The underside of a heated table plate, at up to 200 °C, has to be insulated from the frame. Your part fills the middle third of a steel pan below it, in three identical layers: 60 pieces a year.

The room is 979 mm lengthwise by 997 mm across. The pan's rim is 62.9 mm above its floor, and the plate 68.9 mm.

From the middle of the pan, with x lengthwise and y to the rear, leave way for these:

- Three studs at x 75, y -170, 0 and 380. The plate is lowered last, with 50 mm discs already on its studs.
- Four sensors, 10 mm thick, at x ±375, y 0 and 50. They are screwed in from below, and their heads stay under the pan.
- Four conduits, 19 mm thick, at x ±175 and ±425. They rise at y -402, bend forward and leave through the front wall. They are in place before the insulation is laid.

Nothing rests on it.

With no load to carry, the part only has to stand 200 °C, insulate and drop into place. Ceramic fibre board does that and can be cut to shape without tooling. Its dust is a hazard, and that of the common aluminosilicate fibre can cause cancer. So the board is ordered in alkaline-earth silicate fibre, which the body clears sooner and which stands 200 °C easily, and cut under extraction with a dust mask on. It lies loose in the pan.

Each board is 976 x 984 x 20 mm. That leaves 3 mm lengthwise and 13 mm across, so it drops in without force. Three layers make 60 mm, 2.9 mm below the rim and 8.9 mm clear of the plate.

The openings follow from the order of assembly:

- Three holes of 64 mm let the 50 mm discs through with 7 mm all round.
- Four holes of 32 mm leave 11 mm round each sensor.
- Four notches, 24 mm wide, run in 102 mm from the front edge. The conduits already stand there and turn forward, so a closed hole could not be lowered over them.

All three layers have one shape, so they can't be laid in the wrong order. They can be laid upside down, though: the notches and sensor holes still fit, but the stud holes then lie at x -75, 150 mm off, and the discs come down on the board. So each is marked "top" with a felt pen when it is cut, on the face that shows the stud holes right of the middle when the notches point toward the cutter.

The model, in build123d:

```python
"""Middle insulation."""

from build123d import *

TUBE = 50.8
FRAME_L = 2940
END_X = (FRAME_L - TUBE) / 2
BAY = END_X / 3
PLATE_L = 3000
ZONES = 4
ZONE_L = PLATE_L / ZONES
ZONE_X = [(k - 1.5) * ZONE_L for k in range(ZONES)]
SENSOR_PASSAGE = 32
WELL_Y = (0, 50)
WELLS = [(x, y) for y in WELL_Y for x in ZONE_X]
STUD_OFFSET = 75
STUD_Y = 380
STUD_BEHIND_CABINET = -170
SUPPORTS = [(k, -1 if k in (-1, 2, 3) else 1, y) for k in range(-3, 4) for y in (-STUD_Y if abs(k) > 1 else STUD_BEHIND_CABINET, 0, STUD_Y)]
STUDS = [(k * BAY + way * STUD_OFFSET, y) for k, way, y in SUPPORTS]
STUD_PASSAGE = 64
BOARD = (976, 984, 20)  # alkaline-earth silicate fibre, cut under extraction with a dust mask on
BOARD_SLOT = 24
CONDUIT_X = (-425, -175, 175, 425)
CONDUIT_Y = -402
CONDUIT_RUN = 101
middle = 0

with BuildPart() as board:
    with BuildSketch():
        Rectangle(*BOARD[:2])
        with Locations(*[(x - middle, y) for x, y in STUDS]):
            Circle(STUD_PASSAGE / 2, mode=Mode.SUBTRACT)
        with Locations(*[(x - middle, y) for x, y in WELLS]):
            Circle(SENSOR_PASSAGE / 2, mode=Mode.SUBTRACT)
        with Locations(*[(x - middle, CONDUIT_Y - CONDUIT_RUN) for x in CONDUIT_X]):
            SlotCenterToCenter(2 * CONDUIT_RUN, BOARD_SLOT, rotation=90, mode=Mode.SUBTRACT)
    extrude(amount=BOARD[2] / 2, both=True)  # the face at +z is marked "top"

result = board.part
```
